This part holds the left gearmotor of a classroom robot car on its circuit board and keeps hair out of the gears. Datum: the board's top, under the axle, at the gearbox's outer face; x runs inward, y rearward.

The gearbox is 12 wide, 10 high and 9.1 mm long, with an open gap between its plates from x 1.0 to 4.2. The motor can behind it is 12 mm across with round sides. The 1.6 mm board has holes of 2.4 at x 5, y ±9; 2.0 at x 9.5, y −9; and 4.0 at x 5, y 19. A battery holder's end wall, 1.6 mm thick, comes down at x 2.9, 16 mm up, with up to 50 N. The battery's leads, 1.3 mm thick, run 13 to 14 mm up, the nearest at x 4.9 at y 0 and x 3.5 at y −11, and must stay off the wheel's tyre. The wheel starts at x −1.5 and lifts the shaft with up to 43 N.

The part must also catch the car before it rears 15 degrees, with up to 42 N; the floor is 16.5 mm down and the axle 5 mm up. Make 50,000 a year.

One ABS moulding can do all these jobs. A hood 15 mm long with 1.4 mm walls covers the gearbox and the start of the can; the board closes it below. Two keys enter the gap between the gearbox plates with 0.05 mm of play at each side and hold the motor endwise. Two ribs grip the can, so motor and cover go on together.

The feet stand flat on the board. Two 2.2 mm screws from below crush sharp ribs under the roof by 0.1 mm on the gearbox plates, which removes the play in height without overloading the roof.

A 12 x 1.3 mm rest rises to 16 mm and spans the roof nearly from wall to wall; 50 N gives it about 4 MPa. It also stands between the leads and the tyre, about 0.7 mm from the nearest lead; in front of the rest, at y −11, that lead as laid is still 4 mm from the wheel (3.5 − 0.65 + 1.5).

A tight peg in the 2.0 hole and a spur in the 4.0 hole locate the cover. The spur runs on to 3 mm above the floor and touches at about 10 degrees. It is cored against sinking. At 42 N it sees about 7 MPa in compression near its tip; sideways bending needs a test, as do the roof's ribs under the wheel's 43 N.

CAD program (build123d, mm):

```python
"""Motor cover. The left cover. Its feet stand flat on the board, and z = 0 is their sole. Here x runs outward, against the brief's x."""

from math import radians, tan
from build123d import *

DRAFT, BLEND = 1, 0.3
SLOPE = tan(radians(DRAFT))
SHUT_OFF = 3  # the draft where one half of a mould shuts on the other
SHUT_SLOPE = tan(radians(SHUT_OFF))
UP = (Align.CENTER, Align.CENTER, Align.MIN)
DOWN = (Align.CENTER, Align.CENTER, Align.MAX)
SIDES = (1, -1)  # along y: the rear, then the front
TYRE_D = 43
AXLE_Z = TYRE_D / 2
MOTOR_W, MOTOR_H, MOTOR_X = 12, 10, 28.5
GEARBOX_L, PLATE_T, FRONT_PLATE_T, MID_PLATE_Z = 9.1, 0.8, 1, -5
BOARD_T = 1.6
BOARD_TOP = AXLE_Z - MOTOR_H / 2
COVER_L, COVER_WALL, COVER_PLAY, COVER_LEAD_IN = 15, 1.4, 0.05, 0.4
COVER_HALF, COVER_ROOF = MOTOR_W / 2 + COVER_PLAY, MOTOR_H + 3 * COVER_PLAY
KEY_DEPTH, KEY_TIP_W, KEY_TAPER_L = 0.8, 1.4, 2.4
GRIP_RIB_X, GRIP_RIB_R, RIB_GRIP = -13.5, 0.5, 0.05
PAD_Y, PAD_W, COVER_GRIP = 4.6, 0.35, 0.1  # the crush ribs are drawn as moulded; they clamp the motor with about 36 N
REST_L, REST_T = 12, 1.3
EAR_X, EAR_Y, EAR_D, EAR_H, FOOT_W, FOOT_T = -5, 9, 4.8, 6, 5.4, 1.5
COVER_SCREW_HOLE = 2.4
COVER_PILOT_D = 1.75
PEG_X, PEG_HOLE, PEG_GRIP, PEG_L = -9.5, 2, 0.08, 2.6
SPUR_Y, SPUR_HOLE, SPUR_PLAY, SPUR_TIP_D, SPUR_CORE_D, SPUR_CORE_L, SPUR_CLEAR = 19, 4, 0.1, 2.6, 1.8, 9, 3
HOLDER_L = 52.8
END_WALL = 1.6
POST_H = 16

half, roof, top = COVER_HALF, COVER_ROOF, COVER_ROOF + COVER_WALL
key_from, key_to = MID_PLATE_Z + PLATE_T + COVER_PLAY, -FRONT_PLATE_T - COVER_PLAY
key_x, key_half, key_y = (key_from + key_to) / 2, (key_to - key_from) / 2, half - KEY_DEPTH
spur_r, tip_r, spur_l = (SPUR_HOLE - SPUR_PLAY) / 2, SPUR_TIP_D / 2, BOARD_TOP - SPUR_CLEAR
with BuildPart() as cover:
    with BuildSketch():
        Rectangle(COVER_L, 2 * (half + COVER_WALL + top * SLOPE), align=(Align.MAX, Align.CENTER))
    extrude(amount=top, taper=DRAFT)
    fillet(cover.edges().filter_by(Axis.X).group_by(Axis.Z)[-1], COVER_WALL)
    # The two open ends lean as the mould's shut-offs do
    with BuildSketch(Plane.XZ):
        Trapezoid(COVER_L, top, 90 - SHUT_OFF, align=(Align.MAX, Align.MIN))
    extrude(amount=MOTOR_W, both=True, mode=Mode.INTERSECT)
    # Two screw bosses, a front foot for the peg, and a ribbed rear foot for the spur
    with BuildSketch():
        with Locations((EAR_X, 0)):
            SlotCenterToCenter(2 * EAR_Y, EAR_D, rotation=90)
    extrude(amount=EAR_H, taper=DRAFT)
    with BuildSketch():
        with Locations((EAR_X, SPUR_Y / 2)):
            SlotCenterToCenter(SPUR_Y, FOOT_W, rotation=90)
        with Locations(((EAR_X + PEG_X) / 2, -EAR_Y / 2)):
            RectangleRounded(EAR_X - PEG_X + FOOT_W, EAR_Y + FOOT_W, FOOT_W / 2)
    extrude(amount=FOOT_T, taper=DRAFT)
    with BuildPart():
        with BuildSketch():
            with Locations((EAR_X, EAR_Y)):
                Rectangle(COVER_WALL, SPUR_Y - EAR_Y - SPUR_CORE_D * 0.7, align=(Align.CENTER, Align.MIN))
        extrude(amount=EAR_H, taper=DRAFT)
        with BuildSketch(Plane.YZ):
            Polygon((EAR_Y, 0), (SPUR_Y, 0), (SPUR_Y, FOOT_T), (EAR_Y, EAR_H), align=None)
        extrude(amount=-COVER_L, mode=Mode.INTERSECT)
    # Seat for the N20 body, 12 x 10
    with BuildSketch(Plane.YZ) as seat:
        Trapezoid(2 * (half + roof * SLOPE), roof, 90 - DRAFT, align=(Align.CENTER, Align.MIN))
        fillet(seat.vertices().group_by(Axis.Y)[-1], 2 * BLEND)
    extrude(amount=-COVER_L, mode=Mode.SUBTRACT)
    # Two tapered keys between the gearbox's plates hold the motor endwise; two crush ribs centre its can, and keep it in the cover until both are on the board
    with BuildSketch(Plane.XZ):
        flank = [(KEY_TIP_W / 2, 0), (key_half - (roof - KEY_TAPER_L) * SLOPE / 2, KEY_TAPER_L), (key_half, roof)]
        Polygon(*[(key_x + x, z) for x, z in flank], *[(key_x - x, z) for x, z in reversed(flank)], align=None)
    extrude(amount=half + COVER_WALL / 2, both=True)
    with Locations(*[(GRIP_RIB_X, s * (MOTOR_W / 2 - RIB_GRIP + GRIP_RIB_R)) for s in SIDES]):
        Cone(GRIP_RIB_R - roof * SLOPE / 4, GRIP_RIB_R + roof * SLOPE / 4, roof, align=UP)
    with BuildSketch(Plane.YZ):
        flank = [(half + roof * SLOPE + COVER_LEAD_IN, 0), (key_y + (roof - KEY_TAPER_L) * SLOPE, KEY_TAPER_L), (key_y, roof)]
        Polygon(*flank, *[(-y, z) for y, z in reversed(flank)], align=None)
    extrude(amount=-COVER_L, mode=Mode.SUBTRACT)
    # Two sharp ribs under the roof, next to the walls: the screws crush them on the gearbox's plates, which takes up all play and cannot overload the roof
    with BuildSketch(Plane.YZ.offset(-top * SHUT_SLOPE)):
        with Locations(*[(s * PAD_Y, roof) for s in SIDES]):
            Polygon((-PAD_W / 2, 0), (0, MOTOR_H - COVER_GRIP - roof), (PAD_W / 2, 0), align=None)
    extrude(amount=-GEARBOX_L)
    # A rest under the holder's end wall; it also keeps the leads off the tyre
    with BuildSketch(Plane.XY.offset(top)):
        with Locations(((HOLDER_L - END_WALL) / 2 - MOTOR_X, 0)):
            SlotOverall(REST_L, REST_T, rotation=90)
    extrude(amount=POST_H - top, taper=DRAFT)
    # Peg and spur locate the cover in the board. The peg is tight in its hole; the spur goes on down, and meets the floor when the car rears by 10 degrees
    with BuildSketch():
        with Locations((PEG_X, -EAR_Y)):
            Circle((PEG_HOLE + PEG_GRIP) / 2)
    extrude(amount=-PEG_L)
    chamfer(cover.edges().group_by(Axis.Z)[0], COVER_LEAD_IN)
    with BuildSketch(Plane.XZ.offset(-SPUR_Y)) as spur:
        with Locations((EAR_X, 0)):
            Polygon((0, 0), (0, -spur_l), (tip_r, -spur_l), (spur_r, -BOARD_T), (spur_r, 0), align=None)
        fillet(spur.vertices().sort_by_distance((EAR_X + tip_r, -spur_l, 0))[0], tip_r - BLEND)
    revolve(axis=Axis((EAR_X, SPUR_Y, 0), (0, 0, 1)))
    with Locations((EAR_X, SPUR_Y, FOOT_T)):
        Cone(SPUR_CORE_D / 3, SPUR_CORE_D / 2, SPUR_CORE_L, align=DOWN, mode=Mode.SUBTRACT)
    # Pilot holes for the thread-forming screws, entered from below
    with Locations(*[Pos(EAR_X, s * EAR_Y) * Rot(180, 0, 0) for s in SIDES]):
        CounterSinkHole(COVER_PILOT_D / 2, COVER_SCREW_HOLE / 2, EAR_H)

result = cover.part
```
